- A robot joint's brake drops a hardened steel pin, 5.95 mm across, between the arms of a turning wheel. This part guides the pin and takes the sideways blow, estimated at 800 N.
- It is carried by an aluminium bracket 5 mm thick with a 10 mm hole. Datum: the bracket's lower face.
- The wheel's upper face is 2.8 mm below the datum, and the wheel is 2 mm thick. The pin drops 3 mm and must come back up freely, pulled by only about 2 N.
- Above sits a solenoid 13 mm across with a male M10 × 0.75 nose, 3 mm long. It must not feel the blow.
- No lubrication, some brake dust, no access without opening the joint.
- Yearly need: 9,000.

The blow must go from pin to bracket close to the wheel, and the pin must never seize. Phosphor bronze runs dry against hardened steel. At this size it is a simple job for a bar lathe, with the bore reamed to 6 mm.

The shank is 10.02 mm across and pressed through the bracket. It is 7 mm long and so stands 2 mm out below, ending 0.8 mm above the wheel. The force then acts only 0.8 + 1 = 1.8 mm from the guide's mouth. It bends the pin with 800 × 1.8 = 1,440 N mm, about 70 MPa.

The head is 13 mm across, like the solenoid, and 6 mm high. It stops the press fit on the bracket's upper face and has an M10 × 0.75 thread for the solenoid's nose. Pin and solenoid are thus in line, while the side load stays in the bronze. About 8 mm of plain bore remains below the thread to guide the pin.

The part in OpenSCAD (millimetres):

```openscad
/* Pin guide. Pressed through the bracket, it guides the pin down to just over the star wheel and takes the strike; the solenoid screws into its head. z = 0 is the shank's lower end, 2 mm below the bracket's lower face. */

$fn = 96;

PRESS = 0.02;
LEAD_IN = 0.5;
EDGE_BREAK = 0.3;
SOLENOID_D = 13;
NOSE_D = 10;
NOSE_PITCH = 0.75;
NOSE_L = 3;
PIN_D = 6;
GUIDE_D = 10;
GUIDE_L = 7;
GUIDE_HEAD_H = 6;
GUIDE_H = GUIDE_L + GUIDE_HEAD_H;
GUIDE_THREAD = NOSE_L + 0.3;
GUIDE_DRILLED = NOSE_L + 2 * NOSE_PITCH;
eps = 0.01;


// What a 140 degree drill takes out below z = 0, widened at the mouth by a tap or reamer.
module drill_cut(d, depth, mouth_d, mouth_depth) {
    rotate_extrude()
        polygon([
            [0, eps],
            [0, -depth - d / 2 * tan(20)],
            [d / 2, -depth],
            [d / 2, -mouth_depth],
            [mouth_d / 2, -mouth_depth],
            [mouth_d / 2, eps]
        ]);
}


module tapped_hole(m, depth, pitch, drilled) {
    drill_cut(m - pitch, drilled, m, depth);
}


module pin_guide_section() {
    seat_d = GUIDE_D + PRESS;
    polygon([
        [PIN_D / 2, 0],
        [seat_d / 2 - LEAD_IN, 0],
        [seat_d / 2, LEAD_IN],
        [seat_d / 2, GUIDE_L],
        [SOLENOID_D / 2, GUIDE_L],
        [SOLENOID_D / 2, GUIDE_H - EDGE_BREAK],
        [SOLENOID_D / 2 - EDGE_BREAK, GUIDE_H],
        [PIN_D / 2, GUIDE_H]
    ]);
}


difference() {
    rotate_extrude() pin_guide_section();
    translate([0, 0, GUIDE_H])
        tapped_hole(NOSE_D, GUIDE_THREAD, NOSE_PITCH, GUIDE_DRILLED);
}
```
